- Holds up one end of a fixed shelf, 22 thick and 395 deep, against an upright wall in a sideboard.
- Datum: the shelf's underside, which the bearer's top must meet.
- Wall: plywood, 18 thick at the cabinet's ends and 25 at its middle. At the middle another bearer sits directly opposite, on the other face.
- Front to back there is 396 of room, between the rail on the shelf's front edge and the cabinet's back.
- Load: 150 N, half of what the shelf carries.
- Nothing may show on the wall's far side.
- Fitted before the walls go into the frame; 800 a year.

Screws driven through the wall would show on its far side, so this bearer is glued and dowelled. It is a plain oak strip, 25 × 25 mm and 360 long, which supports most of the shelf's depth and stays clear of the rail in front.

Three 8 × 30 beech dowels, 128 mm apart, carry the load: 50 N each, about 1 MPa in shear before the glue face helps. They go only 11 mm into the wall. That keeps them blind in an 18 mm board, and two facing each other fit in 25 mm. The other 19 mm is in the bearer, where the holes are 19.5 deep and leave 5.5 mm of oak.

With no left or right hand, one jig bores them all.

The part in FreeCAD (millimetres):

```python
"""Shelf bearer. The origin is in its middle: the shelf's underside is at Z = 12.5 and the wall's face at X = 12.5."""

import FreeCAD as App
import Part
from FreeCAD import Vector

END_PLAY = 0.5
CLEAT, BEARER_L = 25, 360  # the bearer's square section, and its length
DOWEL, DOWEL_IN_FACE, DOWEL_ROW = (8, 30), 11, (-128, 0, 128)

result = Part.makeBox(CLEAT, BEARER_L, CLEAT, Vector(-CLEAT / 2, -BEARER_L / 2, -CLEAT / 2))
for y in DOWEL_ROW:
    hole = Part.makeCylinder(
        DOWEL[0] / 2,
        DOWEL[1] - DOWEL_IN_FACE + END_PLAY,
        Vector(CLEAT / 2, y, 0),
        Vector(-1, 0, 0),
    )
    result = result.cut(hole)

Part.show(result)
```
